A hoist rope loops round a sheave on this swinging arm, which turns a sprung cam beneath it. Take the swing axis and the arm's underside as datum, with angles anticlockwise from the line to the sheave, seen from above. The 88 mm sheave hangs below on a 17 mm pin with an M10 screw, 150 mm out; a fall loads it with 11 kN across the arm, 11 mm below the underside. A post from the cam meets the underside with 10 mm dowels at -6° and 44° and M10 screws at 10° and 28°, all at 72 mm radius. The arm turns on a 25 mm race, 12.5 mm long, pressed on the axle's end, in a needle cup of 32 by 12 mm. Two 6 mm rope-keeper pins stand 48.5 mm from the sheave's axis, at -55° and -170°. A track beam passes 20 mm above the underside. Keep a 48 mm circle, 56 mm out at 88°, free for a spring cage.

Height is scarce, so the arm is a flat plate, 14 mm thick, that gets its strength from depth in the direction of the pull. Its outline wraps hub, post, sheave and keeper pins. Just outside the post it is 89 mm deep: 11 kN at 65 mm over 14 × 89² / 6 gives 39 MPa. The sheave hangs 18 mm below the plate's middle, and this twist adds about 38 MPa.

7075 plate is used because the M10 threads from the post have only these 14 mm to hold in. All seats and dowel holes open downward and are finished in one milling set-up, so sheave, bearing and post stay square to each other.

The sheave's pin sits 5 mm deep in a recess, which takes the side load off its screw. Above the bearing a thin lip is left, 0.5 mm clear of the race, so the race cannot climb off the axle. A round bite beside the hub clears the spring cage.

The part in CadQuery (millimetres):

```python
"""Cam arm."""

import math
import cadquery as cq

SHEAVE_D = 88
SHEAVE_PIN_D = 17
PIN_SINK = 5
KEEPER = (6, 30)
KEEPER_GAP = 1.5
ARM_KEEPERS = (-55, -170)
ARM_R = 150
ARM_T = 14
POST_R = 72
POST_W = 28
POST_SPAN = (-6, 44)
POST_BOLTS = (10, 28)
POST_DOWEL = (10, 80)
AXLE_D = 20
LEVER_AXLE_D = 25
NEEDLE_OD = 32
RACE_W = 12.5
RACE_GAP = 0.5
CLEAR = {3: 3.4, 4: 4.5, 5: 5.5, 6: 6.6, 8: 9, 10: 11, 12: 13.5}
SEAT_FIT = 0.02
NEEDLE_SEAT = NEEDLE_OD - 2 * SEAT_FIT  # R7 for a drawn cup in aluminium
DOWEL_FIT = 0.02  # a dowel is this much tight in one piece and this much free in the other


def polar(r, angle, about=(0, 0)):
    return about[0] + r * math.cos(math.radians(angle)), about[1] + r * math.sin(math.radians(angle))


def hull(circles):
    """The outline of a band round the circles (u, v, r), listed anticlockwise."""
    ways = [
        math.degrees(math.atan2(b[1] - a[1], b[0] - a[0]) - math.acos((a[2] - b[2]) / math.dist(a[:2], b[:2])))
        for a, b in zip(circles, circles[1:] + circles[:1])
    ]
    band = cq.Workplane("XY")
    for k, c in enumerate(circles):
        start, sweep = ways[k - 1], (ways[k] - ways[k - 1]) % 360
        first, middle, last = [polar(c[2], start + f * sweep, c) for f in (0, 0.5, 1)]
        band = band.lineTo(*first) if k else band.moveTo(*first)
        band = band.threePointArc(middle, last)
    return band.close()


def tight(dowel):
    return round(dowel[0] - DOWEL_FIT, 2)


def free(dowel):
    return round(dowel[0] + DOWEL_FIT, 2)


KEEPER_R = SHEAVE_D / 2 + KEEPER_GAP + KEEPER[0] / 2
ARM_KEEPER_POINTS = [polar(KEEPER_R, angle, (ARM_R, 0)) for angle in ARM_KEEPERS]
POST_DOWELS, POST_SCREWS = [[polar(POST_R, angle) for angle in angles] for angles in (POST_SPAN, POST_BOLTS)]

arm = hull([(0, 0, 30), (*ARM_KEEPER_POINTS[0], 7), (ARM_R, 0, 17), (*POST_DOWELS[1], POST_W / 2 + 2)]).extrude(ARM_T)
arm = arm.pushPoints([polar(56, 88)]).circle(48 / 2).cutBlind(ARM_T)  # clears the spring's cage at full swing

# lever bearing
arm = (
    arm.pushPoints([(0, 0)]).circle(NEEDLE_SEAT / 2).cutBlind(RACE_W)
    .pushPoints([(0, 0)]).circle((LEVER_AXLE_D + 2) / 2).cutBlind(RACE_W + RACE_GAP)
    .pushPoints([(0, 0)]).circle((AXLE_D + 2) / 2).cutBlind(ARM_T)
)

# sheave pin and its screw
arm = (
    arm.pushPoints([(ARM_R, 0)]).circle(SHEAVE_PIN_D / 2).cutBlind(PIN_SINK + 0.3)
    .pushPoints([(ARM_R, 0)]).circle(CLEAR[10] / 2).cutBlind(ARM_T)
)

# post dowels, then the lead-in of every bore so far
arm = arm.pushPoints(POST_DOWELS).circle(free(POST_DOWEL) / 2).cutBlind(ARM_T)
arm = arm.faces("<Z").edges("%CIRCLE").filter(lambda e: e.IsClosed()).chamfer(0.5)

# keepers and tapped holes for the post's screws
arm = (
    arm.pushPoints(ARM_KEEPER_POINTS).circle(tight(KEEPER) / 2).cutBlind(ARM_T)
    .pushPoints(POST_SCREWS).circle(10 / 2).cutBlind(ARM_T)
)

result = arm
```
